- The part forms the outer wall and top of one side beam in a pallet-loading frame.
- The finished beam is 200 mm wide and 630 mm high. Its datum is the lower outer edge.
- A 15 mm web forms the bottom and inner wall. It meets this part at the lower outer edge and at the upper inner edge.
- End plates stand 4,984 mm apart. Their upper outer corner has a radius of 55 mm.
- Three ribs stand inside the beam.
- Feet support the beam 4,760 mm apart. Its worst share of a loaded pallet is 11.5 kN at mid-span.
- People lean on it, and sheets are swung over it by crane.
- Production needs 40 a year.

Two walls and a rounded edge can come from one plate. I laser-cut S235, 15 mm thick to match the web, and fold it once into legs of 630 and 200 mm. The outer radius is 55 mm, as on the end plates, and the inner one 40. The fold gives people and sheets a round outer edge to meet, and it saves a long weld at the most visible corner. Hands and sheets can also reach the top's upper inner edge, which the laser leaves square and sharp. I have it ground to a radius of 2 mm along its whole length before the frame is welded. I ask the end plates' designer for the same radius on their upper inner corners, which would otherwise stand 0.8 mm proud of it. Only two long seams are left to close the box.

With the web, the section has I = 1.05 x 10⁹ mm⁴. At mid-span, 11.5 kN bends it by 11,500 x 4,760³ / (48 x 210,000 x 1.05 x 10⁹) = 0.12 mm, so the pallet's track stays straight.

The part is 4,984 mm long and weighs about 470 kg, so it needs a long press brake and a crane. It has no holes. It is painted after the frame is welded.

The model, in FreeCAD:

```python
"""Load rear shell. From the beam's lower outer edge, x runs inward and y up; z runs along the beam."""

import math

import FreeCAD as App
import Part
from FreeCAD import Vector

SIDE = 200
UNDER = 130
LOAD_TOP = 760
SHOULDER = 55
EDGE = 2
LOAD_H = LOAD_TOP - UNDER
LOAD_L = 5010
SEAM = 2
LOAD_WALL = 15
PLATE = 12


def shell_section(w, h, t):
    """The outer wall and top of a side beam, with its round shoulder."""
    r = SHOULDER - t
    centre = Vector(SHOULDER, h - SHOULDER, 0)
    diagonal = Vector(-math.sqrt(0.5), math.sqrt(0.5), 0)
    outer = Part.Arc(Vector(0, h - SHOULDER, 0), centre + diagonal * SHOULDER, Vector(SHOULDER, h, 0))
    inner = Part.Arc(Vector(SHOULDER, h - t, 0), centre + diagonal * r, Vector(t, h - SHOULDER, 0))
    wire = Part.Wire([
        Part.makeLine(Vector(0, 0, 0), Vector(0, h - SHOULDER, 0)),
        outer.toShape(),
        Part.makeLine(Vector(SHOULDER, h, 0), Vector(w, h, 0)),
        Part.makeLine(Vector(w, h, 0), Vector(w, h - t, 0)),
        Part.makeLine(Vector(w, h - t, 0), Vector(SHOULDER, h - t, 0)),
        inner.toShape(),
        Part.makeLine(Vector(t, h - SHOULDER, 0), Vector(t, 0, 0)),
        Part.makeLine(Vector(t, 0, 0), Vector(0, 0, 0)),
    ])
    return Part.Face(wire)


LOAD_BEAM_L = LOAD_L - SEAM - 2 * PLATE
section = shell_section(SIDE, LOAD_H, LOAD_WALL)
length = LOAD_BEAM_L

p = section.extrude(Vector(0, 0, length))
top_inner = [e for e in p.Edges if (e.CenterOfMass - Vector(SIDE, LOAD_H, length / 2)).Length < 0.01]
p = p.makeFillet(EDGE, top_inner)  # the top's inner edge, ground for hands and sheets

result = p
Part.show(result)
```
